- A call button on a robot's chest needs a lit surround that also holds the button.
- Datum: the button's axis, level and pointing forward, where it meets the outer skin.
- The ABS chest shell is 2.5 mm thick, with a 41 mm round hole on the axis. The skin curves to about 147 mm radius round the upright axis and leans back a little over 20 degrees. The surround must be flush with it.
- The button is a disc of 33.8 mm, cemented in. It lies from 0.3 to 2.5 mm below the skin and needs support behind its edge.
- Six white lamps sit on a 37.5 mm circle, roughly 4 to 17 mm behind the surround.
- A touch electrode of 8 mm reaches the button through the middle.
- A hard finger push is 20 N.
- Indoors; 3,000 a year.

Light has to come through the surround, so it is a pale, light-passing PC, injection moulded to the chest's curve.

The visible ring is about 40.5 mm outside and 34.3 inside. With the draft on both edges it is 2.9 mm wide at the bottom and 3.3 at the top, and the lamps' 37.5 mm circle lies behind its middle. Behind the shell, a flange 1.3 mm thick runs from 29 to 46 mm in diameter. Its outer 2.5 mm is cemented to the shell, and its inner 2.5 mm forms a ledge that carries the button's edge. The 29 mm opening leaves the electrode free.

A push on the button pulls on the outer bond. Its area is π/4 × (46² − 41²) = 340 mm², so 20 N gives only 0.06 MPa.

The ring's edge has 0.6 degrees of draft, so it enters the hole from inside. The gate is on the hidden flange.

The part in CadQuery (millimetres):

```python
"""Chest ring. Bezel of the call button, lit by the lamps of the touch key.

The origin is on the robot's upright axis, at the floor; z is up and the robot faces -y.
The button's axis lies at x = 0, z = 259, and meets the outer skin at about y = -147.
"""

import math
import cadquery as cq

WALL = 2.5
LEAST_DRAFT = 0.6
GLUE, FLANGE, FLANGE_T = 0.1, 2.5, 1.3  # inlays: bond line, and the flange behind the shell
COVER_TOP = 118
BELT_TOP = 153
NECK_Z = 328
BODY = ((154.5, 110), (156.5, COVER_TOP), (164, BELT_TOP), (167, 188), (151, 250), (127, 301), (111, NECK_Z), (101, 344))
BADGE_Z, RING_D, BADGE_D = 259, 41, 34


def skin(profile, depth=0):
    """All that lies deeper than depth under the profile's curve, revolved about z."""
    points = [cq.Vector(r, z, 0) for r, z in profile]
    ends = [(points[1] - points[0]).normalized(), (points[-1] - points[-2]).normalized()]
    if depth:
        curve = cq.Edge.makeSpline(points, tangents=ends, scale=False)
        points = [
            curve.positionAt(k / 16) + cq.Vector(0, 0, depth).cross(curve.tangentAt(k / 16))
            for k in range(17)
        ]
    return (
        cq.Workplane("XZ")
        .spline(points, tangents=ends, scale=False)
        .lineTo(0, points[-1].y)
        .lineTo(0, points[0].y)
        .close()
        .revolve(360, (0, 0), (0, 1))
    )


def outward(outer_d, inner_d, reach=230):
    """A ring about the button's axis, drawn out from the robot's axis straight ahead."""
    return (
        cq.Workplane("XZ", origin=(0, -20, BADGE_Z))
        .circle(outer_d / 2)
        .circle(inner_d / 2)
        .extrude(reach)
    )


def tapered(outer_d, inner_d, root, reach=40):
    """A ring at its size so far ahead of the axis, and drawn on from there with draft."""
    draft = reach * math.tan(math.radians(LEAST_DRAFT))
    return (
        cq.Workplane("XY", origin=(0, 0, BADGE_Z))
        .polyline([
            (inner_d / 2, -root),
            (outer_d / 2, -root),
            (outer_d / 2 - draft, -root - reach),
            (inner_d / 2 + draft, -root - reach),
        ])
        .close()
        .revolve(360, (0, 0), (0, 1))
    )


def inlay(profile, window, flange):
    """A lens that fills a window of a shell flush, with a flange that is cemented behind it."""
    lens = window.intersect(skin(profile)).cut(skin(profile, WALL + FLANGE_T / 2))
    rim = flange.intersect(skin(profile, WALL + GLUE)).cut(skin(profile, WALL + GLUE + FLANGE_T))
    return lens.union(rim)


result = inlay(
    BODY,
    tapered(RING_D - 2 * GLUE, BADGE_D, 132),
    outward(RING_D + 2 * FLANGE, BADGE_D - 2 * FLANGE),
)
```
